- Front of the wiring bay under an oven's door. It holds the controls and forms the floor of the door recess.
- Datum, mm: x from the centreline, y back from the cabinet's front face, z above the bench.
- Front frame: opening 262 wide; the panel lies flush with its face.
- Door jamb above: starts at z 69.5.
- Chassis: roof underside at z 69, from y 35 back, with pilot holes for 3.5 mm screws at (±85, 43). Its bottom flanges start at y 19.
- Base plate: top at z 12, 4 mm holes at (±100, 11).
- Controls at z 40: thermostat at x 0 with a 6.35 shaft and two M4 screws 28 apart; pilot lamp at x -56 and toggle switch at x 56, both on 12 mm bushes. The switch's bush has a flat 5.2 from its centre.
- A dial plate, 140 x 51, lies on the face.
- Mains wiring behind; users touch the front, so it must be earthed.
- 400 a year.

One folded sheet serves as panel, recess floor and bracket. It is 1.21 mm DC01, laser-cut, folded twice and powder coated to match the cabinet.

The top lip runs back 50 mm. It closes the recess from below and reaches 15 mm under the chassis roof, where two screws hold it. The bottom lip is 18 mm deep, takes the base screws and ends 1 mm short of the chassis flanges. Held at both lips, the face hardly gives when the switch is pushed.

The panel is 260.6 mm wide, which leaves 0.7 mm at each side of the opening. Between the two bends 52 mm of the face is flat, so the 51 mm dial plate lies down fully.

The switch hole has a flat, so the switch cannot turn when its lever is pushed or its nut tightened. The lamp's hole is round. The shaft hole has 1 mm of clearance all round, because the two M4 screws place the thermostat.

A 4 mm hole in the top lip takes an earth stud, and the metal round it is left unpainted for contact.

The part in OpenSCAD (millimetres):

```openscad
// Control panel.

$fn = 96;

T = 1.21;
PILOT = 2.7;
CLEAR = 4;
CLEAR_M4 = 4.5;
BUSH_HOLE = 12.3;
BUSH_FLAT = 5.2;
BOTTOM = 12;
OPENING = 262;
SILL = 69;
SILL_DEPTH = 50;
BOTTOM_DEPTH = 18;
SILL_SCREWS = [[-85, 43], [85, 43]];
PANEL_SCREWS = [[-100, 11], [100, 11]];
PANEL_STUD = [35, 40];
CONTROL_Z = 40;
CONTROL_X = 56;
SHAFT_D = 6.35;
STAT_PITCH = 28;
eps = 0.01;

// Area behind the front, with bends of radius r about centres 2 T inside the corners.
module bent(r, depth) {
    hull() {
        for (z = [BOTTOM + 2 * T, SILL - 2 * T])
            translate([2 * T, z]) circle(r);
        translate([depth - 1, BOTTOM + 2 * T - r])
            square([1, SILL - BOTTOM - 4 * T + 2 * r]);
    }
}

// Section of folded sheet; the outer radius is 2 t.
module folded() {
    difference() {
        bent(2 * T, SILL_DEPTH);
        bent(T, SILL_DEPTH + eps);
        // The bottom flange is shorter than the sill.
        translate([BOTTOM_DEPTH, BOTTOM - eps])
            square([SILL_DEPTH, T + 2 * eps]);
    }
}

// Round holes through the sheet that lies at height z.
module pierced(z, places, d, reach = 3) {
    for (p = places)
        translate([p[0], p[1], z])
            cylinder(d = d, h = 2 * reach, center = true);
}

// A panel bush or its hole, with a flat against turning.
module keyed(d, flat) {
    intersection() {
        circle(d = d);
        translate([-d, -d]) square([d + flat, 2 * d]);
    }
}

module control_holes() {
    circle(SHAFT_D / 2 + 1);
    for (x = [-STAT_PITCH / 2, STAT_PITCH / 2])
        translate([x, 0]) circle(d = CLEAR_M4);
    translate([-CONTROL_X, 0]) circle(d = BUSH_HOLE);
    translate([CONTROL_X, 0]) keyed(BUSH_HOLE, BUSH_FLAT + 0.15);
}

module panel() {
    difference() {
        rotate([90, 0, 90])
            linear_extrude(OPENING - 1.4, center = true) folded();
        translate([0, T + eps, CONTROL_Z])
            rotate([90, 0, 0])
                linear_extrude(T + 2 * eps) control_holes();
        pierced(SILL, SILL_SCREWS, CLEAR);
        pierced(SILL, [PANEL_STUD], 4);
        pierced(BOTTOM, PANEL_SCREWS, PILOT);
    }
}

panel();
```
